A tilting pipe camera of about 1 kg hangs on two trunnions. This one lets the wires through and carries no drive torque. From its seat in the camera's wall, a recess 34.5 mm across and 2 deep with a 14 mm bore behind it, an O-ring in a groove 16.4 to 20.4 mm across round that bore, and four M3 threads on a 25 mm circle, the fork arm has an X-ring for a 15 mm shaft between 3.1 and 4.8 mm, then a 15 x 24 x 5 bearing from 5.5 to 10.5. The arm is pushed on from the free end with ring and bearing in place; the greased ring's bore is then 14.6 mm. The trunnion must keep the bearing from moving outward. A nylon liner, 11 mm outside with a 0.5 mm flange, lines the wires' way. A cover lies at 16.5 mm, and a 2.5 mm lead has to turn between it and the liner. Water reaches the ring. 150 a year.

Water reaches the running surface, so it is turned from 316 and ground to 15 mm. The 11 mm bore for the liner leaves a 2 mm wall, plenty for half of a 1 kg camera.

A 34 mm flange, 2 mm thick, fills the recess and takes four countersunk M3 screws. Its flat underside closes the O-ring's groove and keeps the water out of the camera; the screws lie outside the ring. A 13.95 mm pilot centres it in the camera's wall.

A circlip at 10.5 mm holds the bearing, but the X-ring has to pass its groove on the way in, and a sharp edge would cut it. Two 20 degree cones solve that. The one at the end starts at 14.42 mm. The one behind the groove starts at 14.54 mm. Both are below the ring's 14.6 mm bore, so the ring rides up instead of catching. The groove's outer flank keeps its full height for the circlip. Tumbling rounds the edges that are left.

The end lies at 13.2 mm. With the liner's flange on it, 2.8 mm remain for the 2.5 mm lead to turn.

CAD program (CadQuery, mm):

```python
"""Wire trunnion."""

from math import cos, radians, sin, tan
import cadquery as cq

CLEAR = {2: 2.4, 2.5: 2.9, 3: 3.4, 4: 4.5, 5: 5.5, 6: 6.6, 8: 9}
SINK = 2.24  # ISO 10642 head over thread diameter
LEAD_IN = 0.4
PLAY = 0.05
B6802 = (15, 24, 5)
CIRCLIPS = {10: (1, 9.6, 3.3, 1.8, 1.5, 3, 2.4), 15: (1, 14.3, 3.6, 2.2, 1.7, 3.4, 3.3), 20: (1.2, 19, 4, 2.6, 2, 4, 3.6)}  # DIN 471
FORK_X = 30
ARM_T = 8
TRUNNION_D, TRUNNION_T, TRUNNION_PILOT, TRUNNION_BORE, TRUNNION_END = 34, 2, 14, 11, 2.7
SEAL_LEAD_ANGLE, SEAL_LEAD_L = 20, 0.8  # the wire trunnion's lead-in for its X-ring (ISO 3601-2)
SEAL_RAMP_D = 14.54  # where its second cone starts, behind the circlip: under the fitted X-ring's bore of 14.6
TRUNNION_SCREWS = [(12.5 * cos(radians(a)), 12.5 * sin(radians(a))) for a in (45, 135, 225, 315)]
CAMERA_X = 29.5
TRUNNION_X = CAMERA_X - TRUNNION_T

TRUNNION_L = FORK_X + ARM_T - TRUNNION_X  # to the bearing's outer face
SEAL_SLOPE = tan(radians(SEAL_LEAD_ANGLE))

r, pilot, bore = B6802[0] / 2, TRUNNION_PILOT / 2 - PLAY / 2, TRUNNION_BORE / 2
# One cone leads the greased X-ring on at the end, and one out of the circlip's groove; the circlip bears on the full outer flank
groove, foot, end = CIRCLIPS[15][1] / 2, SEAL_RAMP_D / 2, TRUNNION_L + TRUNNION_END
trunnion_profile = [
    (bore, -3),
    (pilot - LEAD_IN, -3),
    (pilot, LEAD_IN - 3),
    (pilot, 0),
    (TRUNNION_D / 2, 0),
    (TRUNNION_D / 2, TRUNNION_T),
    (r, TRUNNION_T),
    (r, TRUNNION_L - (r - foot) / SEAL_SLOPE),
    (foot, TRUNNION_L),
    (groove, TRUNNION_L),
    (groove, TRUNNION_L + 1.1),
    (r, TRUNNION_L + 1.1),
    (r, end - SEAL_LEAD_L),
    (r - SEAL_LEAD_L * SEAL_SLOPE, end),
    (bore + LEAD_IN, end),
    (bore, end - LEAD_IN),
]

pin = (
    cq.Workplane("XZ")
    .polyline(trunnion_profile)
    .close()
    .revolve(360, (0, 0), (0, 1))
    .copyWorkplane(cq.Workplane("XY", origin=(0, 0, TRUNNION_T)))
    .pushPoints(TRUNNION_SCREWS)
    .cskHole(CLEAR[3], SINK * 3, 90)
)

result = pin
```
